- Holds a small suction cup square to the axis of a robot's tool flange, beside a gripper. The cup lifts light plastic pucks.
- Datum: the flange-side edge of the tool plate's end face. That face is 44 mm wide and 8 mm high, with two M4 threads 24 mm apart, 4 mm from the datum.
- The cup's stem has an M8 thread and must sit 46 mm from the datum, on the centre line, pointing away from the plate.
- Pull or push along the stem: 20 N at most.
- The bracket counts toward a 3 kg payload.
- One per station, 60 a year.

The stem points the same way as the screws, so a flat plate bolted to the end face is enough and nothing needs bending. I cut it by laser from 8 mm 6061-T6, then drill, tap and anodise it.

It is 44 mm wide, like the face it sits on, and 64 mm high, which leaves 18 mm beyond the cup's axis. The two far corners are cut off by 10 mm. The thickness comes from the M8 thread: 8 mm gives six full turns, so the stem needs no boss.

The M4 screws sit only 4 mm from the edge about which the bracket tips. A 20 N pull at 46 mm therefore loads them with 20 x 46 / 4 = 230 N, or 115 N each, which is little for M4. Bending in the plate is under 3 MPa, even between the screw holes.

The model, in CadQuery:

```python
"""Cup bracket."""

import cadquery as cq

CLEAR = {3: 3.4, 4: 4.5, 5: 5.5, 6: 6.6, 8: 9, 10: 11}
TOOL_PLATE = (-52, 54, 44)
TOOL_T = 8
CUP_BRACKET = (64, 8)
CUP_Z = 46


def pair(pitch):
    return -pitch / 2, pitch / 2


def make_cup_bracket():
    length, t = CUP_BRACKET
    return (
        cq.Workplane("XY")
        .box(TOOL_PLATE[2], length, t, centered=(True, False, False))
        .edges("|Z")
        .edges(">Y")
        .chamfer(10)
        .faces(">Z")
        .workplane(origin=(0, 0, 0))
        .pushPoints([(x, TOOL_T / 2) for x in pair(24)])
        .hole(CLEAR[4])
        .faces(">Z")
        .workplane(origin=(0, 0, 0))
        .pushPoints([(0, CUP_Z)])
        .hole(8)
    )


result = make_cup_bracket()
```
